Our wheeled robot cart needs a surround that hides the beams and castor pads under its deck. The deck is 1,000 mm square with 28 mm corner radii, and its underside is 205 mm above the floor. The beams reach down to 125 mm and the pads to 120 mm. The castors' top plates are bolted up against the pads, and the two at the rear reach 10 mm out past the deck's edge. The surround may not hang below 117 mm, because a safety scanner under the deck looks out from there down.

The surround is welded to the deck's underside, flush with its edge. Two M6 x 8 button screws go into its nose face, 260 mm either side of the middle and 165 mm above the floor. It carries no load from the robot, only knocks from boots and trolleys. The hall is dry and dusty. We build 500 carts a year.

The part has to follow a square with rounded corners and cover a band from 205 down to 122 mm, so it is an 83 mm high strip. That leaves 5 mm above the scanner's view.

An 85 mm strip would reach the pads' lower faces at 120 mm, but would have no gap to the two rear castor plates, which pass under it at that height. If it sat slightly low, it would hold them off their pads and take the cart's weight. So the strip ends 2 mm clear of the plates. The screw holes, 165 mm above the floor, are 43 mm from its lower edge. The beams are hidden, but the lowest 2 mm of the pads show in the gap.

I make it from one piece of 3 mm S235, laser cut and bent at four corners to 28 mm outside radius. The blank is about 4 x 944 + 167 = 3,940 mm long, so it comes from a 4 m sheet with a single seam. Four separate sides would need four seams dressed at visible edges. The seam has a 0.5 mm gap for welding and lies in the middle of the rear side, away from the nose.

The two M6 holes are tapped straight into the sheet. Three millimetres gives three turns of thread, enough for lightly loaded button screws and without nuts behind. The strip is powder coated together with the deck after welding.

The model, in CadQuery:

```python
"""Skirt. z = 0 is the top of the castor plates, 120 mm above the floor, and its nose face looks toward -X."""

import cadquery as cq

PLINTH_W = 1000
PLINTH_H = 100
PLINTH_CORNER = 28
SEAM = 0.5
DECK_T = 15
SKIRT_T = 3
CASTOR_GAP = 2  # keeps its lower edge off the castor plates
SKIRT_SCREWS = ((-260, 45), (260, 45))


def make_skirt():
    height = PLINTH_H - DECK_T - CASTOR_GAP
    base = cq.Workplane("XY", origin=(0, 0, CASTOR_GAP))
    inner_w = PLINTH_W - 2 * SKIRT_T

    outer = base.rect(PLINTH_W, PLINTH_W).extrude(height).edges("|Z").fillet(PLINTH_CORNER)
    inner = base.rect(inner_w, inner_w).extrude(height).edges("|Z").fillet(PLINTH_CORNER - SKIRT_T)
    # welded seam at the rear
    seam = base.center(PLINTH_W / 2, 0).rect(4 * SKIRT_T, SEAM).extrude(height)
    screws = (
        cq.Workplane("YZ", origin=(-PLINTH_W / 2, 0, 0))
        .pushPoints(SKIRT_SCREWS)
        .circle(6 / 2)
        .extrude(SKIRT_T)
    )
    return outer.cut(inner).cut(seam).cut(screws)


result = make_skirt()
```
